Sheet-metal door for an outdoor cabinet 700 mm wide and 700 mm high, hinged on the left. Depths count forward from the cabinet's frame, other positions from the door's middle.

- A lip round the opening stands 15 mm forward. It must sink 4 mm into a foam gasket 12 mm thick, stuck inside the door and kept out of direct rain.
- The hinge axis is 10 mm in from the left edge and 15 mm forward. From heights 212 to 255, above and below the middle, hinge parts lie at or near the edge. The door opens 120°.
- A 15 mm square tube frame lies inside the face, along the flanges. On the hinge side it is left out between the hinges, from 255 mm above the middle to 255 mm below.
- Window: a rubber strip, 570 × 190 mm outside with 30 mm corners and a groove 4.5 mm deep, centred 180 mm up.
- Lock: 19 mm barrel with flats at 16 mm, 292 mm to the right.
- The roof's edge is 349 mm up.
- Fully open, it bears 30 N at its free edge.
- IP44, never repainted; 200 a year.

Gasket and hinge between them fix the door's depth. The lip's tip is 15 mm forward and the squeezed gasket is 8 mm thick, so the inner face lies at 23 mm. With 2 mm sheet the outer face is at 25 mm. Flanges 20 mm deep end 5 mm off the frame and reach 10 mm past the lip's tip, which shelters the gasket.

They can hardly be deeper. The flange's rear corner swings round the hinge axis at √(10² + 10²) = 14.1 mm, and the frame is 15 mm away. Two millimetres more would strike it.

The door is a pan of 700 × 690 mm in stainless 304, laser-cut and bent on four sides, with welded corners. It clears the roof's edge by 4 mm. The flanges also hide the tube frame, which stiffens the door against the push at its edge.

The window is cut to 561 × 181 mm, so the sheet fills the strip's groove. Two notches, 44 mm high and 5 mm into the edge, let the hinges through. The lock's hole has two flats, so the barrel can't turn.

CAD program (OpenSCAD, mm):

```openscad
// Door, with its middle at the origin and y upward. Its outer face is z = 0, 25 mm forward of the frame; WINDOW_Z counts from the cabinet's lower edge.

$fn = 96;

SEAM = 0.1;  // root gap; the door's seams and bend reliefs are welded tight and ground, but drawn open
BODY_W = 700;
BODY_H = 700;
DOOR_W = BODY_W;
DOOR_H = 690;
DOOR_D = 20;
DOOR_T = 2;
WINDOW_W = 570;  // over the glazing strip
WINDOW_H = 190;
WINDOW_R = 30;
WINDOW_Z = 530;
GLAZING_W = 12;
GLAZING_WEB = 3;
DOOR_LOCK_X = 292;
HINGE_Z = 230;
BUSH_T = 1;
KNUCKLE_Z = HINGE_Z + BUSH_T;
KNUCKLE_H = 24;
HINGE_NOTCH_W = 5;
HINGE_NOTCH_H = 44;
LOCK_D = 19;
LOCK_FLATS = 16;
SIDES = [-1, 1];
eps = 0.01;

module rounded_rectangle(w, h, r) {
    offset(r) square([w - 2 * r, h - 2 * r], center = true);
}

// Rectangle below y = 0 with its two upper corners rounded.
module arch(w, depth, r) {
    hull() {
        for (side = SIDES)
            translate([side * (w / 2 - r), -r]) circle(r);
        translate([-w / 2, -depth]) square([w, depth - r]);
    }
}

// Section of a sheet with both edges folded down; inside bend radius t.
module folded(w, depth, t) {
    difference() {
        arch(w, depth, 2 * t);
        translate([0, -t]) arch(w - 2 * t, depth, t);
    }
}

// A sheet with its outer face on z = 0 and four flanges folded down; the corners have round reliefs and lap for welding.
module pan(w, h, depth, t) {
    bend = 2 * t;
    relief = t / 2;
    lap_h = depth - bend - relief;

    translate([0, 0, -t])
        linear_extrude(t)
            difference() {
                square([w - 2 * bend, h - 2 * bend], center = true);
                for (x = SIDES, y = SIDES)
                    translate([x * (w / 2 - bend), y * (h / 2 - bend)]) circle(relief);
            }
    rotate([90, 0, 0])
        linear_extrude(h - 2 * (bend + relief), center = true)
            folded(w, depth, t);
    rotate([90, 0, 90])
        linear_extrude(w - 2 * (bend + relief), center = true)
            folded(h, depth, t);
    for (side = SIDES) {
        translate([side * (w - t) / 2, 0, lap_h / 2 - depth])
            cube([t, h - 2 * t - 4 * SEAM, lap_h], center = true);
        translate([0, side * (h - t) / 2, lap_h / 2 - depth])
            cube([w - t, t, lap_h], center = true);
    }
}

// The double-D hole of a quarter-turn lock.
module lock_hole(x, y) {
    translate([x, y])
        intersection() {
            circle(LOCK_D / 2 + 0.1);
            square([2 * LOCK_D, LOCK_FLATS + 0.2], center = true);
        }
}

module window_outline(inset) {
    rounded_rectangle(WINDOW_W - 2 * inset, WINDOW_H - 2 * inset, WINDOW_R - inset);
}

module door() {
    difference() {
        pan(DOOR_W, DOOR_H, DOOR_D, DOOR_T);
        translate([0, 0, -DOOR_T - eps])
            linear_extrude(DOOR_T + 2 * eps) {
                translate([0, WINDOW_Z - BODY_H / 2])
                    window_outline((GLAZING_W - GLAZING_WEB) / 2);
                lock_hole(DOOR_LOCK_X, 0);
            }
        // the hinges pass through the flange
        for (side = SIDES)
            translate([-DOOR_W / 2, side * (KNUCKLE_Z + KNUCKLE_H + SEAM - HINGE_NOTCH_H / 2), -DOOR_D - eps])
                linear_extrude(DOOR_D + 2 * eps)
                    rounded_rectangle(2 * HINGE_NOTCH_W, HINGE_NOTCH_H, 0.8);
    }
}

door();
```
